- Body of a ball screw axis; a carriage runs inside it. Datum: middle of the underside at the drive end, x along, z up.
- End caps 245 mm apart, each with four M4 screws at y ±24.75, z 14.5 and 53, and two 3 mm dowels at y ±25.5, z 46.
- Guide rail 24 mm wide, underside at z 9, with six M4 threads from x 22.5, every 40.
- Moving inside: blocks 40 wide up to z 23, a foot 44 wide up to z 27, a flange 42 wide and 30 high centred at z 40, and a neck 26 wide leaving through the top.
- Cover strip 37.5 wide at z 59.5, over magnet strips 2.8 × 1.5 at y ±16.7.
- Machine clamps: body 60 wide, grooves 4 × 2.5 from z 3 and 36.
- Drop-in switches 2.9 × 4.6 at y ±24.3, from above.
- Load 1,800 N down or 600 N sideways at z 72.
- 4,000 a year, in several lengths.

Several lengths of one section call for an extrusion, in 6063-T6, sawn to length. The side walls are 3 mm thick and thicken into bosses where the cap screws and dowels go in.

The rail needs a truer seat than a die gives. The section carries 0.5 mm of stock there, and I mill a seat 24.04 wide at z 9. Its two shoulders, 1.5 high, take the side load. The dowel holes are reamed from the same seat, so the caps line up with the rail. The rail screws' heads are sunk 4.5 mm from below, which leaves 4.5 mm of metal under them and a flat base.

The slot is 28 wide, 1 mm clear of the neck on each side. Its lips are 3.5 thick and carry the strip. The switch slots are round, 4.2 across under a 3.2 mouth: a 2.9 mm switch drops in and clamps under the edges. The lower flank of each clamp groove falls 0.5 mm inward, so the clamp hooks in.

The part in CadQuery (millimetres):

```python
"""Profile."""

import math
import cadquery as cq

STROKE = 100
STOCK = 0.5  # on the rail's seat, which is milled
PITCH = {3: 0.5, 4: 0.7, 5: 0.8}
CLEAR = {2.2: 2.4, 3: 3.4, 4: 4.5, 5: 5.5}
RUN_OUT = 3  # pitches of drilled hole under a thread
DRILL_POINT = 140
REAM_STOCK, REAM_RUN_OUT = 0.2, 0.7
SIZE = 60
LENGTH = STROKE + 145
AXIS_Z = 40
CLAMP_GROOVES_Z = (3, 36)
GROOVE_W, GROOVE_DEPTH = 4, 2.5
SWITCH_GROOVE_Y, SWITCH_GROOVE_W = 24.3, 3.2
SWITCH_SLOT_D, SWITCH_SLOT_Z = 4.2, 58  # round C-slot 4, for drop-in cylinder switches of 2.9 x 4.6 that clamp under its lips
STRIP_SEAT_W, STRIP_Z = 38, 59.5
SLOT_W, LIP_Z = 28, 56
FLOOR, SIDE_WALL = 7, 3
RAIL_Z, SHOULDER_W, SHOULDER_H, GUIDE_PLAY = 9, 2.5, 1.5, 0.04  # the rail's milled seat between two shoulders
FERRITE_W, FERRITE_T, FERRITE_Y = 2.8, 1.5, 16.7
CAP_SCREWS = [(side * 24.75, z - AXIS_Z) for z in (14.5, 53) for side in (-1, 1)]
CAP_DOWELS = [(side * 25.5, 46 - AXIS_Z) for side in (-1, 1)]  # they put each cap's bearing in line with the nut
DOWEL_D = 3
DOWEL_DEPTH = 4.5
DOWEL_PRESS = 0.02
CAP_THREAD = 12
RAIL_W = 24
RAIL_SCREWS_X = [LENGTH / 2 + 40 * (k - 2.5) for k in range(6)]
CAP_SINK_D, CAP_SINK = 8, 4.5


def ahead(x, y=0, z=AXIS_Z):
    """A place whose own z points toward the far cap."""
    return cq.Plane((x, y, z), (0, 1, 0), (1, 0, 0))


def astern(x, y=0, z=AXIS_Z):
    """A place whose own z points toward -x, out of the drive end."""
    return cq.Plane((x, y, z), (0, -1, 0), (-1, 0, 0))


def turned(outline):
    """A solid of revolution about z from (diameter, z) corners."""
    return (
        cq.Workplane("XZ")
        .polyline([(d / 2, z) for d, z in outline])
        .close()
        .revolve(360, (0, 0), (0, 1))
        .val()
    )


def blind_hole(d, depth, core, end):
    """A hole down from z = 0 that is drilled at core, with the drill's point, and then opened to d."""
    point = core / 2 / math.tan(math.radians(DRILL_POINT / 2))
    return turned([(0, 0), (d, 0), (d, -depth), (core, -depth), (core, -end), (0, -end - point)])


def tapped(d, depth):
    return blind_hole(d, depth, d - PITCH[d], depth + RUN_OUT * PITCH[d])


def reamed(d, depth):
    return blind_hole(d, depth, round(d) - REAM_STOCK, depth + REAM_RUN_OUT)


def both_sides(half):
    return half + [(-a, b) for a, b in reversed(half)]


def profile_section():
    side, inner, back = SIZE / 2, SIZE / 2 - SIDE_WALL, SIZE / 2 - GROOVE_DEPTH
    half = [(side, 0)]
    for z in CLAMP_GROOVES_Z:  # the lower flank is hooked for the mounting clamps
        half += [(side, z), (back, z - 0.5), (back, z + GROOVE_W), (side, z + GROOVE_W)]
    half += [(side, SIZE), (SLOT_W / 2, SIZE), (SLOT_W / 2, LIP_Z), (18, LIP_Z), (21, 54), (21, 51), (22, 44)]  # lip, and boss for screw and dowel
    half += [(back - SIDE_WALL, 41.5), (back - SIDE_WALL, 34), (inner, 32), (inner, 21), (21, 17.5), (21, 10), (18, FLOOR)]
    flank, crest = RAIL_W / 2 - STOCK, RAIL_Z + SHOULDER_H
    half += [(RAIL_W / 2 + SHOULDER_W, FLOOR), (RAIL_W / 2 + SHOULDER_W, crest), (flank, crest), (flank, RAIL_Z + STOCK)]  # the rail's seat, with stock
    outline = both_sides(half)
    section = cq.Sketch().polygon(outline + outline[:1]).vertices().fillet(0.45).reset()
    for y in (-SWITCH_GROOVE_Y, SWITCH_GROOVE_Y):
        section = (
            section.push([(y, SWITCH_SLOT_Z)])
            .circle(SWITCH_SLOT_D / 2, mode="s")
            .reset()
            .push([(y, SWITCH_SLOT_Z + SWITCH_SLOT_D / 2)])
            .rect(SWITCH_GROOVE_W, SWITCH_SLOT_D, mode="s")
            .reset()
            .vertices(
                cq.selectors.BoxSelector(
                    (y - SWITCH_GROOVE_W, SIZE - 0.1, -1), (y + SWITCH_GROOVE_W, SIZE + 0.1, 1)
                )
            )
            .fillet(0.3)
            .reset()
        )
    return (
        section.push([(0, SIZE)])  # seat of the strip
        .rect(STRIP_SEAT_W, 2 * (SIZE - STRIP_Z), mode="s")
        .reset()
        .push([(-FERRITE_Y, STRIP_Z), (FERRITE_Y, STRIP_Z)])
        .rect(FERRITE_W + 0.2, 2 * FERRITE_T, mode="s")
        .reset()
        .push([(y, z + 2 * GROOVE_W) for y in (-side, side) for z in CLAMP_GROOVES_Z])  # fine lines
        .rect(0.5, 0.5, angle=45, mode="s")
        .reset()
    )


profile = cq.Workplane("YZ").placeSketch(profile_section()).extrude(LENGTH)
profile = profile.cut(
    cq.Workplane("XY", origin=(LENGTH / 2, 0, RAIL_Z)).box(
        LENGTH, RAIL_W + GUIDE_PLAY, 2 * SHOULDER_H, centered=(True, True, False)
    )
)
profile = (
    profile.copyWorkplane(cq.Workplane(cq.Plane((0, 0, 0), (1, 0, 0), (0, 0, -1))))
    .pushPoints([(x, 0) for x in RAIL_SCREWS_X])
    .cboreHole(CLEAR[4], CAP_SINK_D, CAP_SINK, RAIL_Z)
)

cap_screw_hole = tapped(4, CAP_THREAD)
cap_dowel_hole = reamed(DOWEL_D - DOWEL_PRESS, DOWEL_DEPTH)
for end in (astern(0), ahead(LENGTH)):
    profile = (
        profile.copyWorkplane(cq.Workplane(end))
        .pushPoints(CAP_SCREWS)
        .cutEach(lambda loc: cap_screw_hole.moved(loc), True)
        .pushPoints(CAP_DOWELS)
        .cutEach(lambda loc: cap_dowel_hole.moved(loc), True)
    )

result = profile
```
